Needed: the cross-member that carries two swivel castors at one end of a rack-lifting vehicle. One design serves both ends, 400 a year.

Datum: the castors' swivel line, the vehicle's centre line and the floor.

- Side rails: inner faces 370 mm either side of centre.
- Castor plates: tops at 108 mm, centres at ±228 mm, four M8 bolts on 60 mm along by 80 mm across.
- Load: 1.6 kN per castor, or 3.3 kN on one when it tops a lip. The wheel trails its swivel by 28 mm.
- 35 mm guide tubes pass upright at ±328 mm on the swivel line.
- Scanner bracket: 47 mm outboard, M5 at 134 mm height, ±41 mm about 0 or +156 mm (plus is to the left, looking outboard).
- Plug brackets: 47 mm inboard, M5 at 134 mm, ±28 mm about ±155 mm.
- Three control boxes on top, at 0 and ±121 mm, each on two M4 screws 108 mm apart across the vehicle.
- Cables need tying along it. Nothing may rise above 165 mm.

One castor carrying 3.3 kN at 142 mm from a rail bends a 740 mm beam with about 375 Nm. A flat plate would be far too limp, so I fold 5 mm S235 into an upward channel, 94 mm wide and 40 mm high. Its section modulus is about 4,000 mm³, which gives some 95 MPa.

The wheel trails its swivel by 28 mm, so the same 3.3 kN also twists the open channel with 92 Nm. With the ends taken as free to warp, that is a bimoment of 10.6 Nm² on a warping modulus of 150,000 mm⁴: up to 70 MPa more along one flange's edge. The peak is then about 165 MPa, against a yield of 235 MPa.

The flanges point up because the castors need the flat underside. They also land exactly where the scanner and plug brackets screw on, 47 mm either side of the swivel line, and the boxes sit between them.

The blank is laser-cut, folded twice, then drilled and tapped. Both ends' screw patterns are in every piece, so one part number serves front and rear. The tube holes have 0.1 mm of gap all round for welding. Eight 6.5 mm holes in the flanges take push-in cable ties. It is powder-coated after welding to the rails.

The part in CadQuery (millimetres):

```python
"""Bridge."""

from itertools import product as pairs
import cadquery as cq

CLEAR = {3: 3.4, 4: 4.5, 5: 5.5, 6: 6.6, 8: 9, 10: 11}  # clearance holes, ISO 273


def grid(xs, ys):
    return list(pairs(xs, ys))


def about(centre, half):
    return centre - half, centre + half


WELD_GAP = 0.1
EDGE_LOW = 22
PLATE = 5  # the load-bearing plates of the frame
BASE = EDGE_LOW + 2
FLOOR = BASE + PLATE
SCANNER_Y = (0, 156)
LIFT_X, LIFT_Y = 444, 328
RAIL_Y = 375
RAIL_IN = RAIL_Y - PLATE
CASTER_X = 600
CASTER_Y = 228
CASTER_H = 108
CASTER_BOLTS = grid(about(0, 30), about(0, 40))
BRIDGE_W, BRIDGE_H = 94, 40
BRIDGE_SCREW_Z = 134
CARRIER_Z = 204
POST_REACH = CASTER_X - LIFT_X
POST_L = CARRIER_Z - FLOOR - 2
GUIDE_TUBE = (35, 27, POST_L)
BRIDGE_EARS = grid((0,), about(0, 54))
IO_Y, SAFETY_Y, RADIO_Y = 0, -121, 121
SCANNER_EARS = about(0, 41)
DOCK_Y = {"front": -155, "rear": 155}
DOCK_SCREWS = about(0, 28)
TIE_HOLE = 6.5  # for push-mount cable ties
BRIDGE_TIES = (-260, -70, 70, 260)


def trough(width, bottom, top, radius):
    """Block along the bridge with its two long bottom edges rounded."""
    return (
        cq.Workplane("XY", origin=(0, 0, bottom))
        .box(width, 2 * RAIL_IN, top - bottom, centered=(True, True, False))
        .faces("<Z")
        .edges("|Y")
        .fillet(radius)
    )


def make_bridge():
    w, top = BRIDGE_W / 2, CASTER_H + BRIDGE_H
    bridge = trough(BRIDGE_W, CASTER_H, top, 2 * PLATE).cut(
        trough(BRIDGE_W - 2 * PLATE, CASTER_H + PLATE, top, PLATE)
    )

    bolts = [(x, y + dy) for y in about(0, CASTER_Y) for x, dy in CASTER_BOLTS]
    ears = [(x, y + dy) for y in (IO_Y, SAFETY_Y, RADIO_Y) for x, dy in BRIDGE_EARS]
    posts = grid((LIFT_X + POST_REACH - CASTER_X,), about(0, LIFT_Y))
    floor = cq.Workplane("XY", origin=(0, 0, CASTER_H))
    for points, d in [(bolts, CLEAR[8]), (ears, 4), (posts, GUIDE_TUBE[0] + 2 * WELD_GAP)]:
        bridge = bridge.cut(floor.pushPoints(points).circle(d / 2).extrude(PLATE))

    for reach, middles, screws in [(w, SCANNER_Y, SCANNER_EARS), (-w, DOCK_Y.values(), DOCK_SCREWS)]:  # one bridge serves both sections
        holes = [(y + dy, BRIDGE_SCREW_Z) for y in middles for dy in screws]
        ties = grid(BRIDGE_TIES, (BRIDGE_SCREW_Z,))
        for points, d in [(holes, 5), (ties, TIE_HOLE)]:
            bridge = bridge.cut(cq.Workplane("YZ").pushPoints(points).circle(d / 2).extrude(reach))
    return bridge


result = make_bridge()
```
